The car's battery pack needs a carrier that slides in from the rear and also holds the charging socket. The pack measures 74 x 24 x 35 mm, has its long edges rounded to 3 mm, lies across the car and weighs 135 g.

Take the midpoint between the two fixing screws, at the height of the supports, as datum: x right, y forward, z up. The supports are steel tabs from x ±39 outward, with 3.4 mm holes at x ±44 for M3 screws driven from below. The side walls stand at x ±51, the ceiling at z 38 and the car's rear end at y -13. Ahead are two gearboxes, from x ±30 outward, whose rear faces are at y 13.5. Between them the motor bodies begin at y 18.

The socket has an M8 x 1 thread, is 13 mm long and must be reached from behind. The car hits door bars at 0.3 m/s, and the pack must not tip onto the motors. Ten a year.

The pack has to be held on all sides in a space barely larger than itself, so thin sheet suits: 1 mm DC01, laser cut, folded and zinc plated.

The floor is 98 mm wide, 2 mm clear of each side wall. The rear wall rises 37 mm, 1 mm short of the ceiling, and shields the pack. Between it and the front lip are 24.4 mm for the 24 mm pack.

The lip is 54 mm long, so it ends 3 mm short of each gearbox sideways. Its front face is at y 13.4, and a longer lip would stand only 0.1 mm behind the gearboxes. It stands 20 mm high. That is 19 mm above the floor's upper face, over the pack's mid-height of 17.5 mm, so a bump can't tip the pack forward.

Two slots of 2 x 14 mm, at the pack's ends, take a 12 mm strap. The floor's ends stay open at the front, with 4.2 mm holes for M3 clinch nuts. The socket's 8.2 mm hole lies beside the pack at x 43.

The part in build123d (millimetres):

```python
"""Battery tray. It slides in from behind on the chassis tabs; its rear wall shields the pack and carries the charging socket.
The origin is on the floor's underside, 0.2 mm ahead of the midpoint between the fixing screws."""

from build123d import *

SHEET, BEND_R, CORNER_R = 1, 1.5, 3
DECK_L = 190
DECK_W = 104
WALL_X = DECK_W / 2 - SHEET
TAB_L = 24
TAB_Y = (TAB_L - DECK_L) / 2
TRAY_SCREWS = [(x, TAB_Y + 1) for x in (-44, 44)]
GEARBOX_L = 21
PACK_L = 74
TRAY_L, TRAY_W, TRAY_WALL_H, TRAY_EAR = 98, 26.4, 37, 23
TRAY_LIP_L, TRAY_LIP_H = 2 * (WALL_X - GEARBOX_L - 3), 20  # between the gearboxes, and above the pack's middle, so that a bump can't tip the pack onto the motors
TRAY_Y = (TRAY_W - DECK_L) / 2
CLINCH_HOLE, CLINCH_AT = 4.2, [(x, y - TRAY_Y) for x, y in TRAY_SCREWS]  # for M3 clinch nuts in the tray's open ears
JACK_X = 43
JACK_Z = 14
JACK_HOLE = 8.2
BELT_T = 1
BELT_SLOT = (2, 14)
BELT_X = PACK_L / 2 + BELT_T / 2


def bent(*points, radius=BEND_R, thickness=SHEET):
    """The section of a bent sheet along its middle line."""
    with BuildSketch() as s:
        with BuildLine():
            FilletPolyline(*points, radius=radius + thickness / 2)
        trace(line_width=thickness)
    return s.sketch


y, ear = (TRAY_W - SHEET) / 2, TRAY_EAR - TRAY_W / 2
wall = Plane.YZ * bent((-y, TRAY_WALL_H), (-y, SHEET / 2), (ear, SHEET / 2))
lip = Plane.YZ * bent((0, SHEET / 2), (y, SHEET / 2), (y, TRAY_LIP_H))
with BuildPart() as p:
    extrude(wall, TRAY_L / 2, both=True)
    fillet(p.edges().filter_by(Axis.Y).group_by(Axis.Z)[-1] + p.edges().filter_by(Axis.Z).group_by(Axis.Y)[-1], CORNER_R)
    extrude(lip, TRAY_LIP_L / 2, both=True)
    with BuildSketch():
        with Locations(*CLINCH_AT):
            Circle(CLINCH_HOLE / 2)
        with GridLocations(2 * BELT_X, 0, 2, 1):
            SlotOverall(BELT_SLOT[1], BELT_SLOT[0], rotation=90)
    extrude(amount=SHEET, mode=Mode.SUBTRACT)
    with BuildSketch(Plane.XZ):
        with Locations((JACK_X, JACK_Z)):
            Circle(JACK_HOLE / 2)
    extrude(amount=TRAY_W, mode=Mode.SUBTRACT)

result = p.part
```
